- Grip and rear housing of a 60 A plug, pulled by hand from an overhead outlet; 10,000 a year.
- Datum: joint face z = 0, z toward the cable; 90° is up.
- Front housing: collar 90 mm across, bore 77.8 mm at its floor, z = -14, where a 3 mm O-ring needs 20% squeeze. Screws 2.9 × 16 mm must enter it 12 mm: at 30° and 150° on 42 mm radius, at 270° on 44.7 mm.
- Contact carrier: its rim, radii 33.2 to 35 mm, must be stopped at z = 0. Its cap, 56 mm across, reaches z = 21.
- Outlet lid: hooks on a face at z = 42, up to 48 mm above the axis.
- Rear cap: M60 × 1.5, front edge at z = 137. Its 3.5 mm lock screw ends at 28.3 mm radius, z = 149.
- Grommet: 40 mm across with a conical front, pushed to z = 159. Cable up to 28.5 mm.
- 275 N mating force, 200 N cable pull, splashes.

A hand must pull 275 N through this piece. It narrows to 61.4 mm at the waist and flares to 79 mm behind, so the hand cannot slip off.

PA6-GF30 V0 is moulded in a tool split along the axis through the lid lug, with a core from each end. The grip's wall is 2.5 to 2.9 mm, and about 4 mm under the raised tongue on each side. The flare is hollowed from behind to keep it thin.

The spigot is 11.6 mm long, which leaves the O-ring 2.4 mm. The flange meets the collar and limits the squeeze. Eight ribs inside end at the joint face and stop the carrier.

The rear core forms the grommet's seat, a cone from 29.4 to 40 mm. The M60 thread is cut on the lathe, so its start has no fixed angle. Six grooves across it let the lock screw find a place every sixth of a turn, or 0.25 mm of travel.

The model, in CadQuery:

```python
"""Plug body."""

from math import cos, radians, sin, tan
import cadquery as cq

DRAFT = 0.6
SPLIT_DRAFT = 1.5
WALL = 3
PLATE = 2.5
SCREW_CLEAR = 3.3
LOCK_GROOVE = 3.4
COLLAR_D, COLLAR_L = 90, 17
SPIGOT_D, JOINT_BOSS, JOINT_LUG = 77.6, 7, 4
JOINT_SCREWS = {30: 42, 150: 42, 270: 44.7}  # degrees: radius; uneven, so that the body goes on one way only
GROOVE_H = 2.4
CARRIER_D = 70
STOP_RIBS = 8
SPIGOT_L = COLLAR_L - WALL - GROOVE_H
BELL_D, WAIST_D, WAIST_Z, FLARE_D, FLARE_Z, FLARE_END = 78, 61.4, 102.5, 79, 113, 128
LUG_TOP, LUG_FROM, LUG_TO = 48.2, 12, 42
NECK_THREAD, NECK_Z, BODY_L, NECK_GROOVES = 60, 137, 157, 6
SEAT_D, SEAT_Z, THROAT_D, THROAT_Z = 40, 150, 29.4, 142
CAP_LOCK_Z = 12
CAP_LOCK_TIP = 28.3


def lean(length, angle=DRAFT):
    return length * tan(radians(angle))


def outline(points):
    return cq.Wire.makePolygon([cq.Vector(*p[:2]) for p in points], close=True)


def spin(points):
    """Revolves an outline of (r, z) or (r, z, corner radius) about z."""
    half = cq.Sketch().face(outline(points))
    for r, z, radius in (p for p in points if len(p) > 2):
        half = half.vertices(cq.selectors.NearestToPointSelector((r, z, 0))).fillet(radius).reset()
    return cq.Workplane("XZ").placeSketch(half).revolve(360, (0, 0, 0), (0, 1, 0))


def tapered(points, plane, length, angle=DRAFT):
    """Extrudes an outline from a plane with draft; all its corners stay sharp."""
    base = outline(points)
    top = base.offset2D(-lean(length, angle), "intersection")[0].moved(cq.Location((0, 0, length)))
    return cq.Workplane(obj=cq.Solid.makeLoft([base, top]).moved(plane.location))


def around(part, count, angle):
    """Copies of a part, evenly spaced about z."""
    return cq.Workplane().newObject(
        [part.rotate((0, 0, 0), (0, 0, 1), angle + 360 * i / count).val() for i in range(count)]
    )


def facing_front(z):
    return cq.Plane((0, 0, z), (1, 0, 0), (0, 0, -1))


def joint_screws():
    return [(radius * cos(radians(angle)), radius * sin(radians(angle))) for angle, radius in JOINT_SCREWS.items()]


def lock_grooves(count, angle, tip, z, start, end):
    """Grooves across a thread, from its free end; at z their floors lie at the radius of the lock screw's tip."""
    floor = tip - lean(start - z)
    side = (LOCK_GROOVE + lean(start - end)) / 2
    section = [(floor, -side), (floor + WALL, -side), (floor + WALL, side), (floor, side)]
    return around(tapered(section, facing_front(start), start - end), count, angle)


spigot, bell, waist, flare, neck, seat = (d / 2 for d in (SPIGOT_D, BELL_D, WAIST_D, FLARE_D, NECK_THREAD, SEAT_D))

# a raised tongue on each side of the grip
tongues = tapered(
    [(-38, 22), (38, 22), (38, 32), (19, 43), (9.5, 80), (-9.5, 80), (-19, 43), (-38, 32)],
    cq.Plane.named("YZ"), bell, 3,
).mirror("YZ", union=True)
panels = spin([(0, 26), (34.9, 26), (33.5, 82), (0, 82)]).intersect(tongues)

# ribs that trap the carrier
rib_r = CARRIER_D / 2
stop = tapered(
    [(rib_r - 2.6, -1.2), (rib_r + 2.6, -1.2), (rib_r + 2.6, 1.2), (rib_r - 2.6, 1.2)], facing_front(30), 30
).intersect(spin([(0, 0), (spigot - 2, 0), (bell - 2.5, LUG_FROM + 1), (32.8, 30), (0, 30)]))
stops = around(stop, STOP_RIBS, 180 / STOP_RIBS)

body = spin([(0, -SPIGOT_L), (spigot - lean(SPIGOT_L), -SPIGOT_L, 0.4), (spigot, 0), (COLLAR_D / 2 - 0.5, 0), (COLLAR_D / 2 - 0.5, 1.6), (bell, JOINT_LUG - 0.4), (bell, LUG_FROM + 1),
             (35, 27), (33.3, 33), (32.3, 72, 900), (waist, WAIST_Z, 2), (flare, FLARE_Z, 0.8), (flare - 1, 121), (flare - 1.6, 121.6), (flare - 2.4, FLARE_END),
             (flare - 4.2, FLARE_END), (flare - 4.4, FLARE_Z - 1.5), (waist + 1.5, WAIST_Z + 5.5), (waist, WAIST_Z + 5.5), (neck + 0.3, NECK_Z), (neck, NECK_Z),
             (neck - lean(BODY_L - NECK_Z), BODY_L - 0.6), (neck - 0.8, BODY_L), (0, BODY_L)])
body = body.union(panels)

# the outlet's lid hooks behind this lug
body = body.union(tapered(
    [(32, LUG_FROM), (bell - 0.3, LUG_FROM), (LUG_TOP - 0.3, LUG_TO - PLATE), (LUG_TOP - 0.3, LUG_TO - 1), (32, LUG_TO - 1)],
    cq.Plane.named("YZ"), 2, SPLIT_DRAFT,
).mirror("YZ", union=True))
body = body.union(tapered(
    [(32, LUG_TO - PLATE), (LUG_TOP, LUG_TO - PLATE), (LUG_TOP, LUG_TO), (32, LUG_TO)],
    cq.Plane.named("YZ"), 3.2, SPLIT_DRAFT,
).mirror("YZ", union=True))

# lugs for the joint's screws
for x, y in joint_screws():
    width = JOINT_BOSS - (y > 0)
    lug = (
        cq.Workplane()
        .moveTo(0, -width / 2)
        .hLine(JOINT_BOSS + 1)
        .vLine(width)
        .hLine(-JOINT_BOSS - 1)
        .threePointArc((-width / 2, 0), (0, -width / 2))
        .close()
        .extrude(JOINT_LUG)
    )
    body = body.union(lug.rotate((0, 0, 0), (0, 0, 1), 90 if y < 0 else 180 * (x > 0)).translate((x, y, 0)))
body = body.cut(cq.Workplane().pushPoints(joint_screws()).cylinder(2 * JOINT_LUG, SCREW_CLEAR / 2))

body = body.cut(spin([(0, -SPIGOT_L), (spigot - 3.1, -SPIGOT_L), (spigot - 3.4, LUG_FROM + 1), (32.3, 26.5), (30.7, 33), (29.7, 72), (waist - 2.9, WAIST_Z),
                      (neck - 3.8, BODY_L - WALL, 1), (seat + PLATE + 0.1, BODY_L - WALL, 1), (seat + PLATE, SEAT_Z - 1.2), (THROAT_D / 2 + 1.7, THROAT_Z), (THROAT_D / 2, THROAT_Z),
                      (THROAT_D / 2, THROAT_Z + 2), (seat, SEAT_Z), (seat + 0.1, BODY_L), (0, BODY_L)]))
body = body.union(stops)
body = body.cut(lock_grooves(NECK_GROOVES, 90, CAP_LOCK_TIP, NECK_Z + CAP_LOCK_Z, BODY_L, NECK_Z - 3))  # their ends show before the cap

result = body
```
